A layered acoustic wall has an air gap in its middle. Where the rails grip its edges, something must carry pressure across that gap, or the wall gives under the fingers.

- Gap: 8 mm wide, between radii 180 and 188 mm, lined on both sides with 3 mm felt. Each felt should be pressed in by 0.3 to 0.6 mm.
- Six pads along each rail, centred at ±10°, ±40° and ±70° from mid-back.
- In the gap stand 6 mm posts at 0°, ±27.5° and ±55° and, at the lower rail, 6 mm tubes at ±19.45°. Stay 4 mm clear of them.
- The rails' lips grip roughly the outer 8 mm of the wall's edge.
- Force through each pad: about 8 N all the time, and up to 10 N more from a hand.
- It must stay put while the wall is being laid up, and never rattle.
- 36,000 a year.

The pad must be firmer than the felt it presses on, yet unable to buzz. Pressed polyester felt does both, and a rule die cuts it quickly from self-adhesive sheet. The adhesive holds it during lay-up.

It is 9 mm thick in an 8 mm gap, so each felt gives 0.5 mm, a sixth of its thickness.

The tightest place sets the length: between the post at 0° and the tube at 19.45°. An arc of 14°, about 45 mm, leaves 6.6 mm to the post and 4.7 mm to the tube. The same pad then fits all twelve places.

The pad is drawn curved, but the die cuts it straight from flat sheet, and over 45 mm the wall's curve bows 1.4 mm. A firm pad that stayed straight would press the felts in by about 1.2 mm at its middle and ends, twice the 0.6 mm allowed. So three evenly spaced cuts cross its outer face, 6 mm deep, and it bends onto the curve with its adhesive on the inner face. Each of the four lengths between them is about 11 mm long and bows less than 0.1 mm, which keeps the felts within their 0.6 mm. Lower rules in the same die make the cuts. They are drawn as they stand on the curve, open by about 0.4 mm at the outer face.

At 10 mm high it is deeper than the rail's grip. The steady 8 N spreads over 450 mm², or 18 kPa. How far the felts settle under that over the years is still to be tested.

The part in FreeCAD (millimetres):

```python
"""Rail pad."""

import FreeCAD as App
import Part
from FreeCAD import Vector

WALL_R = 192
SKIN_T = 1
FELT_T = 3
AIR_GAP = 8
WALL_T = 2 * (SKIN_T + FELT_T) + AIR_GAP
MID_R = WALL_R - WALL_T / 2
PAD_T = 9
PAD_R = MID_R + PAD_T / 2
PAD_ARC = 14
PAD_H = 10
CUT_DEPTH = 6
CUT_GAP = 0.4  # at the outer face, once the pad is bent; the die makes plain slits

r = PAD_R
t = PAD_T
low = -PAD_H / 2
high = PAD_H / 2
arc = PAD_ARC

profile = Part.Face(Part.makePolygon([
    Vector(r - t, 0, low),
    Vector(r - t, 0, high),
    Vector(r, 0, high),
    Vector(r, 0, low),
    Vector(r - t, 0, low),
]))
sheet = profile.revolve(Vector(0, 0, 0), Vector(0, 0, 1), arc)
sheet.rotate(Vector(0, 0, 0), Vector(0, 0, 1), -90 - arc / 2)

# Cuts across the outer face let the flat pad bend onto the curve
wedge = Part.Face(Part.makePolygon([
    Vector(0, CUT_DEPTH - r, -PAD_H),
    Vector(-CUT_GAP, -CUT_DEPTH - r, -PAD_H),
    Vector(CUT_GAP, -CUT_DEPTH - r, -PAD_H),
    Vector(0, CUT_DEPTH - r, -PAD_H),
]))
for angle in (-arc / 4, 0, arc / 4):
    cut = wedge.extrude(Vector(0, 0, 2 * PAD_H))
    cut.rotate(Vector(0, 0, 0), Vector(0, 0, 1), angle)
    sheet = sheet.cut(cut)

result = sheet
Part.show(result)
```
